- Crank plate of a cart's drawer lock. Swung 60 degrees by a shaft, it lowers a bar by 18 mm through a pin.
- Datum: the rear bearing's flange face, 18 mm across, against which it locates the shaft with 0.5 mm of play.
- Shaft end: 9.9 mm in diameter, with two flats 7 mm across, level at mid-swing, from 0.5 to 5.3 mm behind the datum. An M4 screw with a 12 mm washer clamps the plate there.
- Bar: 3 mm thick, its middle 9.5 mm behind the datum, with a level slot for the pin.
- Pin: steel, with a shank of 5.028 mm to be pressed in; the swing is symmetrical about level.
- Room: 32 mm from the shaft's axis on the pin's side, 18 mm on the other.
- Worst load: 8.4 Nm from the shaft, against the bar's stop.
- 2,000 a year.

A stroke of 18 mm over 60 degrees sets the crank radius: 18 / (2 sin 30°) = 18 mm. At the stops the pin's arm is 15.6 mm, so it carries 8.4 Nm / 15.6 mm = 540 N.

That force acts 6.5 mm from the middle of the pin's seat and tries to lever it out. In a plate 5 mm thick the peak pressure in the seat is about 190 MPa. In 3 mm it would be over 500 MPa, beyond the yield of S355. So the cam is 5 mm S355, laser cut and zinc plated. It also stands 0.2 mm proud of the shaft's flats, so the washer clamps it.

The outline is a plain slot shape, 21 mm wide, which covers the bearing's flange and reaches 28.5 mm from the axis. The bore has 0.2 mm of play on the shaft's diameter and across its flats. The pin's 5 mm seat is drilled, reamed and masked from the zinc, to keep the press fit.

The part in OpenSCAD (millimetres):

```openscad
// Cam. Crank plate on the shaft's flats
//
// The origin is on the shaft's axis in the plate's front face, 0.5 mm behind the datum; Z points to the rear.

$fn = 96;

SHAFT_D = 9.9;
FLATS = 7;
CAM_T = 5;
CRANK_R = 18;
CAM_W = 21;
PIN_SEAT_D = 5;

module bore() {
    intersection() {
        circle(d = SHAFT_D + 0.2);
        square([2 * SHAFT_D, FLATS + 0.2], center = true);
    }
}

module cam() {
    linear_extrude(CAM_T)
        difference() {
            hull() {
                circle(d = CAM_W);
                translate([CRANK_R, 0]) circle(d = CAM_W);
            }
            bore();
            translate([CRANK_R, 0]) circle(d = PIN_SEAT_D);
        }
}

cam();
```
